- Watertight box for a drone's main switchgear (76 V, 225 A), on a flat tray whose front edge is at y = -33; the box may overhang it.
- Datum: tray top, centreline; y back, z up.
- Through the floor: M5 at (±26,67); M8 at (±45,±11) (-61,84) (±85,62) (±107,62) (±107,84). Board on M3 standoffs at (±95,-98) (±95,-48).
- Arm cables: M32 glands in both sides at y = 0, z = 58, with nuts 40 mm across flats.
- Battery cables: M25 glands in the back at (-107, z 41.5) and (-61, z 59.5).
- Front, z = 52: M12 gland at x = 0, 16 mm stop switch at x = 110, 6 mm vent at x = -60. Side at x < 0: M12 gland at y = -83, z = 52.
- Room: x ±188, y -200 to 172.
- Opened from above for service.
- Rain, hosing, vibration. 120 a year.

At 120 a year a cast box isn't worth a tool. Laser-cut sheet gets all its holes in one step and is then folded. I use 1.5 mm 5052-H32, which bends at a 2 mm inside radius and welds well.

The box is 300 x 255 mm inside its room, so the outer posts and their cables keep space to the walls. The arm glands' nuts decide the height: their corners reach 58 + 23 = 81 mm. Walls of 88 mm leave them just below the upper bend.

The top edges fold outward as 20 mm lips. They give a gasket a flat seat without narrowing the opening, and 16 holes for clinch nuts, 81 and 70 mm apart, press it evenly. Walls and lips meet at the corners with small gaps, which are welded tight. Screws through the floor get thread sealant, but the threads of the posts and the contactor are blind: water can still creep round the shanks and out under the feet. So a ring of neutral-cure sealant goes round each of these holes, under the foot. The board's screws get thread sealant too, as their standoffs are open below.

The model, in CadQuery:

```python
"""Power case. Walls and lips meet at the corners, where they are welded tight; the screws in the floor have thread sealant,
and the feet above them stand on rings of sealant. The brief's datum is at (0, PORT_Y, TRAY_Z) = (0, -222, 180) here."""

import cadquery as cq

VENT_D = 6
TRAY_Z = 180
MINUS_X = -107
PLUS_X = -61
CASE_HALF, CASE_Y, CASE_TOP, CASE_WALL, CASE_R, CASE_LIP, WELD_GAP = 150, (-335, -80), 268, 1.5, 2, 20, 0.2
CASE_FLOOR = TRAY_Z + CASE_WALL
CASE_SCREWS = [(i * (CASE_HALF + 12) / 2, sum(CASE_Y) / 2 + j * 70) for i in range(-2, 3) for j in range(-2, 3) if 2 in (abs(i), abs(j))]
PORT_Y = -222
PORT_Z = 238
BAR_Z = 231.5
LOW_BAR_Z = 211.5
BAR_X = 45
BAR_W = 22
CONTACTS = (-138, -172)
PLUS_LUGS = [(s * BAR_X, PORT_Y + e * BAR_W / 2) for s in (1, -1) for e in (-1, 1)]
MINUS_LUGS = [(s * (-MINUS_X - i * BAR_W), CONTACTS[0] - BAR_W) for s in (1, -1) for i in (1, 0)]
FUSE_POST, MINUS_POSTS = (PLUS_X, CONTACTS[0]), [(MINUS_X, CONTACTS[0]), (-MINUS_X, CONTACTS[0])]
HIGH_POSTS, LOW_POSTS = PLUS_LUGS + [FUSE_POST], MINUS_LUGS + MINUS_POSTS
CONTACTOR_SCREWS = [(x, sum(CONTACTS) / 2) for x in (-26, 26)]
FEEDS = [(MINUS_X, LOW_BAR_Z + 10), (PLUS_X, BAR_Z + 8)]  # where the battery's leads enter the back wall
POWER_Y = -295
STOP_X = 110
STOP_Z = 232
CASE_VENT_X = -60
POWER_HOLES = [(x, y) for x in (-95, 95) for y in (-25, 25)]
CLEAR = {3: 3.4, 4: 4.5, 5: 5.5, 6: 6.6, 8: 8.5}


def block(xs, ys, zs):
    size = [abs(b - a) for a, b in (xs, ys, zs)]
    return cq.Workplane("XY").box(*size).translate((sum(xs) / 2, sum(ys) / 2, sum(zs) / 2))


def rods(plane, origin, holes, length):
    tools = cq.Workplane(plane, origin=origin)
    for x, y, d in holes:
        tools = tools.moveTo(x, y).circle(d / 2)
    return tools.extrude(length)


UNIT_HOLES = [(x, y, CLEAR[5]) for x, y in CONTACTOR_SCREWS] + [(x, y, CLEAR[8]) for x, y in HIGH_POSTS + LOW_POSTS]
CASE_BEND, CASE_X = CASE_R + CASE_WALL, (-CASE_HALF, CASE_HALF)
POWER_BOLTS = [(x, POWER_Y + y) for x, y in POWER_HOLES]
CASE_HOLES = UNIT_HOLES + [(x, y, 4.2) for x, y in POWER_BOLTS]
LINK_PORT, STOP_PORT, VENT_PORT = (0, STOP_Z, 12.4), (STOP_X, STOP_Z, 16.4), (CASE_VENT_X, STOP_Z, VENT_D)
WINCH_PORT = (POWER_Y - 10, STOP_Z, 12.4)
ARM_PORT = (PORT_Y, PORT_Z, 32.4)
FEED_PORTS = [(x, z, 25.4) for x, z in FEEDS]


def wider(span, by):
    return span[0] - by, span[1] + by


def case_section(work, span):
    """The floor with two opposite walls and their lips."""
    a, b = span
    low, high = TRAY_Z + CASE_BEND, CASE_TOP - CASE_BEND
    under = CASE_TOP - CASE_WALL
    return (
        work.moveTo(a - CASE_LIP, under)
        # outside
        .lineTo(a - CASE_R, under)
        .tangentArcPoint((a, high), relative=False)
        .lineTo(a, low)
        .tangentArcPoint((a + CASE_BEND, TRAY_Z), relative=False)
        .lineTo(b - CASE_BEND, TRAY_Z)
        .tangentArcPoint((b, low), relative=False)
        .lineTo(b, high)
        .tangentArcPoint((b + CASE_R, under), relative=False)
        .lineTo(b + CASE_LIP, under)
        # inside
        .lineTo(b + CASE_LIP, CASE_TOP)
        .lineTo(b + CASE_R, CASE_TOP)
        .tangentArcPoint((b - CASE_WALL, high), relative=False)
        .lineTo(b - CASE_WALL, low)
        .tangentArcPoint((b - CASE_BEND, CASE_FLOOR), relative=False)
        .lineTo(a + CASE_BEND, CASE_FLOOR)
        .tangentArcPoint((a + CASE_WALL, low), relative=False)
        .lineTo(a + CASE_WALL, high)
        .tangentArcPoint((a - CASE_R, CASE_TOP), relative=False)
        .lineTo(a - CASE_LIP, CASE_TOP)
        .close()
    )


# The weld beads are left out
walls, lips = (TRAY_Z + CASE_BEND, CASE_TOP - CASE_BEND), (CASE_TOP - CASE_WALL, CASE_TOP)
case = case_section(cq.Workplane("XZ", origin=(0, CASE_Y[1] - CASE_BEND, 0)), CASE_X).extrude(
    CASE_Y[1] - CASE_Y[0] - 2 * CASE_BEND
)
case = case.union(
    case_section(cq.Workplane("YZ", origin=(CASE_X[0] + CASE_BEND, 0, 0)), CASE_Y).extrude(2 * (CASE_HALF - CASE_BEND))
)
for x, y, out in zip(CASE_X, CASE_Y, (-1, 1)):
    case = (
        case.union(block((x, x - out * CASE_WALL), wider(CASE_Y, -CASE_WALL - WELD_GAP), walls))
        .union(block(wider(CASE_X, -CASE_WALL - WELD_GAP), (y, y - out * CASE_WALL), walls))
        .union(block((x + out * CASE_R, x + out * CASE_LIP), wider(CASE_Y, CASE_LIP), lips))
        .union(block(wider(CASE_X, CASE_R - WELD_GAP), (y + out * CASE_R, y + out * CASE_LIP), lips))
    )

result = (
    case
    # floor and lips
    .cut(rods("XY", (0, 0, TRAY_Z), CASE_HOLES, CASE_WALL))
    .cut(rods("XY", (0, 0, CASE_TOP), [(x, y, 5.4) for x, y in CASE_SCREWS], -CASE_WALL))
    # front and back walls
    .cut(rods("XZ", (0, CASE_Y[0], 0), [LINK_PORT, STOP_PORT, VENT_PORT], -CASE_WALL))
    .cut(rods("XZ", (0, CASE_Y[1], 0), FEED_PORTS, CASE_WALL))
    # side walls
    .cut(rods("YZ", (-CASE_HALF, 0, 0), [WINCH_PORT, ARM_PORT], CASE_WALL))
    .cut(rods("YZ", (CASE_HALF, 0, 0), [ARM_PORT], -CASE_WALL))
)
```
